Under a van's sliding door, one roller carries the weight along a dry steel track in the sill. Its core is a bought 626 ball bearing, 19 mm outside and 6 mm wide, with 0.3 mm corners. The bearing's shields are recessed in its side faces inside a 16.5 mm circle, and must be neither covered nor damaged.

Design what goes round it. The bearing's axis is 13 mm above the track. Beside the roller, a web stands 13 mm from the bearing's mid-plane; fore and aft, two steel ears leave 34 mm between them.

It carries 250 N in use and 500 N once, has to run quietly, and must not creep off the bearing sideways. Temperatures go from -30 to +80 °C, and some road water gets in. We need 30,000 a year.

Quiet running on steel points to a plastic tread. I mould it in PA6 directly round the bearing, so there is no press fit to loosen and no extra assembly step.

The axis height makes it 26 mm across, which leaves a 3.5 mm wall over the outer ring. It is 9 mm wide: the bearing's 6 mm plus a 1.5 mm lip on each side. The lips hook over the outer ring and stop the tyre from creeping off. They reach in only to 17.5 mm, so the mould can shut on a 0.5 mm land of bare ring all round, outside the 16.5 mm recess, and no plastic reaches the shields.

The tread falls away from the middle with 1° of draft each way, and its edges are rounded at 1.5 mm. The price is a parting line on the tread's widest line, right where it rolls, so the tool must shut cleanly there.

The model, in CadQuery:

```python
"""Tyre."""

from math import radians, tan
import cadquery as cq

EDGE = 0.4
BEARING_D = 19
BEARING_W = 6
BEARING_R = 0.3
DRAFT = tan(radians(1))
TYRE_D, TYRE_W, TYRE_R = 26, 9, 1.5
LIP_D = 17.5  # the mould shuts on the outer ring's faces, outside the shields


def rounded(corners):
    """A sketch from corners (x, y) or (x, y, radius)."""
    points = [c[:2] for c in corners]
    sketch = cq.Sketch().polygon(points + points[:1])
    for x, y, radius in [c for c in corners if c[2:]]:
        sketch = sketch.reset().vertices(cq.selectors.NearestToPointSelector((x, y, 0))).fillet(radius)
    return sketch.reset()


r, side, seat = TYRE_D / 2, TYRE_W / 2, BEARING_W / 2
half = rounded([(BEARING_D / 2, 0), (r, 0), (r - side * DRAFT, side, TYRE_R),
                (LIP_D / 2 + EDGE, side, EDGE), (LIP_D / 2, seat), (BEARING_D / 2, seat, BEARING_R)])
tyre = (
    cq.Workplane("XZ")
    .placeSketch(half)
    .revolve(360, (0, 0, 0), (0, 1, 0))
    .mirror("XY", union=True)
)

result = tyre
```
